Needed: the centre piece of a small universal joint, 100 a year, for the finger linkages of a hand exoskeleton. It joins a lower fork to an upper fork, whose axes cross at right angles at one point, the datum.

- Inner faces of both forks stand 7.5 mm from the datum on each side. A felt washer, 8.2 mm outside and 5.4 inside, fills 0.8 mm of that at each of the four ends.
- Each fork eye turns on a metal bush, 5.3 mm outside and 4.1 inside, which an M4 × 8 screw clamps against this part. The screw enters by 4.4 mm.
- Screws are tightened to 0.5 N m and removed for repairs.
- The domed top of a fixed M4 button head lies 7.15 mm below the datum. The part sways 40° each way over it.
- Load: 40 N along the lower fork's axis.
- Indoors, up to 50 °C.

The four end faces are fixed at 7.5 − 0.8 = 6.7 mm from the centre, so the part is 13.4 mm long both ways. The free choice is what lies between. A cube of that size would reach 6.7 × (sin 40° + cos 40°) = 9.4 mm down when swayed, and hit the screw head at 7.15. Two crossing round barrels of 8.4 mm just clear the domed head and back nearly the whole felt washer.

Repeated tightening to 0.5 N m would strip plastic. Each barrel is bored 5 mm right through for brass M4 inserts, 4 mm long and flush with the ends. The bush then clamps on brass, and 1.7 mm of wall stays round it.

The screw tips stop 2.3 mm from the centre, and neighbouring tips stay 1 mm apart. An M4 × 10 would collide.

It is printed solid in PETG with both barrels lying. Ends are chamfered 0.3 mm to slip in between the forks.

The part in FreeCAD (millimetres):

```python
"""Cross."""

import FreeCAD as App
import Part
from FreeCAD import Vector

m4_seat = 5
lead_in = 0.3
cross_d = 8.4
cross_l = 13.4


def rims(part, radius):
    """The round edges of that radius."""
    return [e for e in part.Edges
            if isinstance(e.Curve, Part.Circle) and abs(e.Curve.Radius - radius) < 1e-3]


def rod(diameter, axis):
    """A cylinder along the axis, centred on the origin."""
    return Part.makeCylinder(diameter / 2, cross_l, axis * (-cross_l / 2), axis)


barrels = [Vector(1, 0, 0), Vector(0, 1, 0)]
arms = []
for axis in barrels:
    arm = rod(cross_d, axis)
    arms.append(arm.makeChamfer(lead_in, rims(arm, cross_d / 2)))  # a lead-in between the arms
cross = arms[0].fuse(arms[1])

for axis in barrels:
    cross = cross.cut(rod(m4_seat, axis))
cross = cross.makeChamfer(lead_in, rims(cross, m4_seat / 2))

result = cross
Part.show(result)
```
